This is the rear half of the rod in an adjustable-stroke air cylinder. It clamps the piston and carries the stroke stop. All positions run from the clamped end.

- It screws onto an M8 x 1.25 stud that reaches 13.5 mm in, at 6 N m, and clamps an aluminium face with a 9.1 mm opening.
- It slides in a 12 mm bush and seal. Run fully out, the seal's housing ends 150 mm along; up to there the rod must be full size and smooth.
- The stop has 16 mm of M10 x 1.25 thread, which at full stroke lies from 209 to 225 mm. It must screw 50 mm inward and no further.
- A 6 mm lock nut follows behind it.
- The stop's blow pulls with 2.6 kN.
- Dusty air; 10,000 a year.

The part is a bearing surface at one end and a long adjusting screw at the other. C45 serves both: turned, ground to 11.93 mm and hard-chromed to 12 f8 where it slides.

The M10 x 1.25 end is 72 mm long: 6 for the nut, 16 for the stop and 50 of travel. Its shoulder at 159 mm is what ends the adjustment. Between there and 150 mm lie a neck with two flats, 10 mm across, for tightening the joint, and a cone that leads the seal on. A small centre hole supports the end while the long thread is cut.

The weakest section under the stop's pull is the 8.2 mm thread relief: 2,600 N / 53 mm² = 49 MPa. The M8 hole is threaded 16 mm deep, so the stud never bottoms. The end face left around it presses on about 39 mm², 95 MPa at 3,750 N of clamp.

The model, in CadQuery:

```python
"""Rear rod."""

import math
import cadquery as cq

STROKE = 100
ADJUST = 50
RUN_OUT = 10
OVER_CAPS = 94 + STROKE
EDGE = 0.5
BREAK = 0.3
SEAT_BREAK = 0.2  # on edges that border a clamped face
ROD_THREAD = 10
STUD_THREAD = 8
CAP_L = 26
NOSE_L = 17
NOSE_END = CAP_L + NOSE_L
SPIGOT_L = 8
DRILL_POINT = 118
BARREL_L = OVER_CAPS - 2 * CAP_L
SEAM = BARREL_L / 2
OVERTRAVEL = 0.5  # the bumper lands before the front buffer does
BUFFER_L = 3
PISTON_L = BARREL_L - 2 * SPIGOT_L - 2 * BUFFER_L - STROKE - OVERTRAVEL
CUSHION_FLOOR = 4
ROD_D = 12
ROD_GROUND = ROD_D - 0.07
ROD_END_L, ROD_PROUD = 22, 26  # ISO 15552 A and WH
ROD_RELIEF_D, RELIEF_L = 8.2, 2.5  # thread run-out
ROD_CHAMFER = 1
NECK_D, NECK_L = 11.2, 8
FLATS, FLATS_L, FLATS_R = 10, 6, 2.4
STUD_CORE, STUD_HOLE_THREAD_L, STUD_HOLE_L = 6.8, 16, 19
STACK_L = PISTON_L + 2 * CUSHION_FLOOR
TIP_X = -OVER_CAPS / 2 - ROD_PROUD - ROD_END_L - RUN_OUT
PISTON_X = SEAM - SPIGOT_L - BUFFER_L - PISTON_L - RUN_OUT
SHOULDER_Z = PISTON_X - CUSHION_FLOOR - TIP_X
NUT_L = 6
SLEEVE_L = 69
SLEEVE_THREAD_L = 16
BUMPER_L = 6
SLEEVE_X = SEAM + NOSE_END + STROKE - RUN_OUT + BUMPER_L
REAR_ROD_X = TIP_X + SHOULDER_Z + STACK_L
REAR_ROD_L = SLEEVE_X + SLEEVE_L + NUT_L - REAR_ROD_X
REAR_END_L = NUT_L + SLEEVE_THREAD_L + ADJUST
CENTRE_D = 2


def tan(degrees):
    return math.tan(math.radians(degrees))


def point_length(d, angle=DRILL_POINT):
    """Length of the cone that a twist drill leaves."""
    return d / 2 / tan(angle / 2)


def section(points):
    """Half section through (diameter, z) points, to be revolved about Z."""
    return cq.Workplane("XZ").polyline([(d / 2, z) for d, z in points]).close()


def drilled(steps):
    """Section of a stepped hole up from z = 0 through (diameter, depth) points, ending in the drill's point."""
    d, depth = steps[-1]
    return section([(0, 0), *steps, (0, depth + point_length(d))])


def threaded_end(d, relief_d, length):
    """A rod's threaded end from its tip to its shoulder, as (diameter, distance from the tip)."""
    run = (d - relief_d) / 2
    return [(d - 2 * ROD_CHAMFER, 0), (d, ROD_CHAMFER), (d, length - RELIEF_L), (relief_d, length - RELIEF_L + run), (relief_d, length)]


def neck(at):
    """The eased part of a rod that carries the spanner flats; its cone leads the seal onto the rod."""
    return [(NECK_D - 2 * EDGE, at), (NECK_D, at + EDGE), (NECK_D, at + NECK_L), (ROD_GROUND, at + NECK_L + ROD_CHAMFER)]


def centre_hole(at):
    return [(CENTRE_D, at), (0, at - CENTRE_D / 2 / tan(30))]


def flats(shoulder, way):
    """What the two spanner flats take off a rod, from a shoulder on along way; they run out in the cutter's radius."""
    return (
        cq.Workplane("XZ", origin=(0, 0, shoulder + way * FLATS_L / 2))
        .rarray(FLATS + ROD_D, 1, 2, 1)
        .rect(ROD_D, FLATS_L + 2 * FLATS_R)
        .extrude(ROD_D / 2, both=True)
        .edges("|Y")
        .fillet(FLATS_R)
    )


end = [(d, REAR_ROD_L - z) for d, z in threaded_end(ROD_THREAD, ROD_RELIEF_D, REAR_END_L) + neck(REAR_END_L)]
rod = section([
    (0, 0), (ROD_GROUND - 2 * SEAT_BREAK, 0), (ROD_GROUND, SEAT_BREAK), *end[::-1], *centre_hole(REAR_ROD_L)
]).revolve(360, (0, 0, 0), (0, 1, 0))
stud_hole = drilled([
    (STUD_THREAD + 2 * BREAK, 0), (STUD_THREAD, BREAK), (STUD_THREAD, STUD_HOLE_THREAD_L), (STUD_CORE, STUD_HOLE_THREAD_L),
    (STUD_CORE, STUD_HOLE_L)
]).revolve(360, (0, 0, 0), (0, 1, 0))
rod = rod.cut(stud_hole)
# Flats to tighten the joint in the piston
rod = rod.cut(flats(REAR_ROD_L - REAR_END_L, -1))

result = rod
```
